Behind the sloping front wall of a pool cleaner's inner basket, a filter panel must stop leaves and sand while silt goes on to a finer filter outside. The wall's eight windows, in four columns and two rows with 6 mm bars between them, fill a symmetrical field that, measured up the slope from its lower edge, is 184.4 mm wide at 0 and 206 mm wide at 85.2 mm. The plastic frame is moulded onto the panel, which is rinsed with a garden hose and stays in chlorinated water; 40,000 are needed a year.

The job is to share the dirt between two filters, so the weave is fairly open: 150 micron. Woven polyester lies flat, rinses clean and is thin enough, at 0.3 mm, for a mould to close on.

One panel spans all eight windows. Eight small pieces would each have to be placed in the mould, and each would need its own edge. The bars of the frame hold the single panel between the windows.

Its outline is the field's own trapezoid, enlarged by about 2 mm at the sides and 2.6 mm at the top and bottom: 188.4 mm wide below, 210 mm above and 90.4 mm up the slope. That margin is what the frame's plastic grips. With four straight edges and no holes, the panel is cut from the roll by a simple steel-rule die.

The part in build123d (millimetres):

```python
"""Inner front mesh. The origin is the panel's lower left corner, seen from inside the basket; y runs up the slope,
and the lower edge of the window field lies at y = 2.6. z = 0 is the face that lies on the frame."""

import math
from build123d import *

def tan(angle):
    return math.tan(math.radians(angle))


INNER_BASKET = (45, 165, (104, 6.5, 73), (120, -1, 112), 10, None)
BASKET_WALL = 2
MESH_T = 0.3


def ruled(*wires):
    return Solid.make_loft(wires, ruled=True)


def slice_of(points, z0, z1, draft=0):
    """A polygon raised from z0 to z1."""
    face = Face(Wire.make_polygon([(*p, z0) for p in points]))
    if not draft:
        return Solid.extrude(face, (0, 0, z1 - z0))
    e, hand = abs(z1 - z0) * tan(draft), math.copysign(1, face.normal_at().Z)
    ways = [(Vector(*b) - Vector(*a)).normalized() for a, b in zip(points, points[1:] + points[:1])]
    inward = [Vector(-w.Y, w.X) * hand for w in ways]
    top = [Vector(*p, z1) + (a + b) * (e / (1 + a.dot(b))) for p, a, b in zip(points, inward[-1:] + inward, inward)]
    return ruled(face.outer_wire(), Wire.make_polygon(top))


def basket_sizes(basket, z):
    """Half width, rear and front of a basket at a height."""
    f = (z - basket[0]) / (basket[1] - basket[0])
    return [a + (b - a) * f for a, b in zip(basket[2], basket[3])]


def basket_field(basket, wall):
    """Corners (along the wall, z) of the windows in the "front", "rear" or "side" wall, anticlockwise from the lower left."""
    def ends(z):
        half, rear, front = basket_sizes(basket, z)
        cut, r = basket[5] or (0, 0), basket[4]
        if wall == "side":
            return rear + (cut[1] + r if cut[1] else r + 3), front - r - 3
        half -= cut[0] + 6 if cut[0] and wall == "rear" else r + 3
        return -half, half
    low = basket[0] + 9
    tops = {"front": (135, 135), "rear": (148, 148), "side": (144, 136)}[wall]
    return [(ends(low)[0], low), (ends(low)[1], low), (ends(tops[1])[1], tops[1]), (ends(tops[0])[0], tops[0])]


def mesh_seat(basket, wall):
    """The plane of a mesh panel on the inside of its wall, and its corners in that plane."""
    corners = []
    for (u, z), (du, dz) in zip(basket_field(basket, wall), ((-1, -1), (1, -1), (1, 1), (-1, 1))):
        half, rear, front = basket_sizes(basket, z + 2.5 * dz)
        corners.append(Vector({"front": (u + 2 * du, front - BASKET_WALL), "rear": (u + 2 * du, rear + BASKET_WALL), "side": (half - BASKET_WALL, u + 2 * du)}[wall]) + Vector(0, 0, z + 2.5 * dz))
    normal = (corners[1] - corners[0]).cross(corners[3] - corners[0]).normalized()
    seat = Plane(corners[0], x_dir=corners[1] - corners[0], z_dir=normal * math.copysign(1, normal.dot(Vector(0, 40, 90) - corners[0])))
    return seat, [tuple(seat.to_local_coords(p))[:2] for p in corners]


basket = INNER_BASKET
wall = "front"

with BuildPart() as panel:  # woven polyester, 150 micron in the inner basket and 60 in the outer; the weave is left plain
    add(slice_of(mesh_seat(basket, wall)[1], 0, MESH_T))

result = panel.part
```
